When a breaker's contacts part, the arc must not strike the folded copper strap below them or blow back toward the mechanism. This part shields both, and leaves the contact tip bare.

Datum: the outer face of the strap's bend, and the chamber floor.

- Strap: 20 mm wide, top at 18.5 mm, outer bend radius 7.2 mm.
- Fixed tip: starts 8 mm from the datum face and stands 2 mm above the strap.
- Moving arm: 6 mm thick, swings up and down in the centre plane. Closed, it passes 2.2 mm from the strap's bend.
- Chamber: 24.4 mm wide at the strap's top, wider above. Across it, there is room between 2.8 and 4.7 mm from the datum face. Round the bend it is narrower, 20.5 mm at the floor, with 3 mm from the datum face to the wall.
- Two noses at the chamber's sides, 46.9 mm above the floor, can hold the part down. They belong to the arc chute, which is dropped in after the part.
- It is dropped in from above, without fasteners. Brief arcs and hot gas; flame-retardant. 180,000 a year.

One moulding does both jobs: a shell over the bend, and a screen standing on it. Flame-retarded glass-filled polyamide insulates, and injection moulding suits the thin curved wall.

The shell follows the strap at 0.1 mm and is 1.2 mm thick, which leaves the closed arm 0.9 mm. It ends 0.4 mm short of the tip. Its top is 1.3 mm above the strap, so the tip still stands 0.7 mm proud and the contacts meet freely.

The screen is 1.5 mm thick and lies from 3 to 4.5 mm behind the datum face. At 24.2 mm wide it nearly fills the chamber. A slot of 7.4 mm, open at the top, gives the arm 0.7 mm on each side and lets the cover go in before the arm.

The screen rises to 46.8 mm, 0.1 mm below the noses. They trap it, so it needs no screw or clip.

The model, in CadQuery:

```python
"""Arc cover. Covers the loop up to the fixed tip, and screens the chute behind the contacts but for the arm's slot.

The chamber floor lies at z = 5, and the outer face of the strap's bend at y = 30; y runs toward the tip, z up."""

import cadquery as cq

FLOOR = 5
ROOM_W = 25
STRAP_T = 4
LINE_W = 20
STRAP_R = 3.2
LOOP_Y = 32
TIP_Y = 42
TIP_L = 8
ARM_T = 6
TONGUE_Z = FLOOR + 3 * STRAP_T + 2 * STRAP_R + 0.1
SCREEN_Y = (33, 34.5)
SCREEN_Z = 51.8

end_y = TIP_Y - TIP_L / 2 - 0.4


def round_loop(more):
    """Profile that lies this far off the bend of the line strap."""
    y, z, r = LOOP_Y - STRAP_T / 2 - more, TONGUE_Z + more, STRAP_R + STRAP_T + more
    return (
        cq.Workplane("YZ")
        .moveTo(y, FLOOR)
        .lineTo(end_y, FLOOR)
        .lineTo(end_y, z)
        .lineTo(y + r, z)
        .tangentArcPoint((y, z - r), relative=False)
        .close()
    )


top, slot = TONGUE_Z + 1.3, ARM_T / 2 + 0.7
side = ROOM_W / 2 - 0.4

ledge = cq.Workplane("XY", origin=(-LINE_W / 2, SCREEN_Y[1], top - 3)).box(
    LINE_W, end_y - SCREEN_Y[1], 3, centered=False
)

screen = (
    cq.Workplane("XZ", origin=(0, SCREEN_Y[0], 0))
    .moveTo(slot, top - 1)
    .lineTo(slot, SCREEN_Z - 1)
    .tangentArcPoint((slot + 1, SCREEN_Z), relative=False)
    .lineTo(side, SCREEN_Z)
    .lineTo(side, top - 3)
    .lineTo(-side, top - 3)
    .lineTo(-side, SCREEN_Z)
    .lineTo(-slot - 1, SCREEN_Z)
    .tangentArcPoint((-slot, SCREEN_Z - 1), relative=False)
    .lineTo(-slot, top - 1)
    .close()
    .extrude(SCREEN_Y[0] - SCREEN_Y[1])
)

result = (
    round_loop(1.3)
    .extrude(LINE_W / 2, both=True)
    .union(ledge)
    .union(screen)
    .cut(round_loop(0.1).extrude(ROOM_W, both=True))
)
```
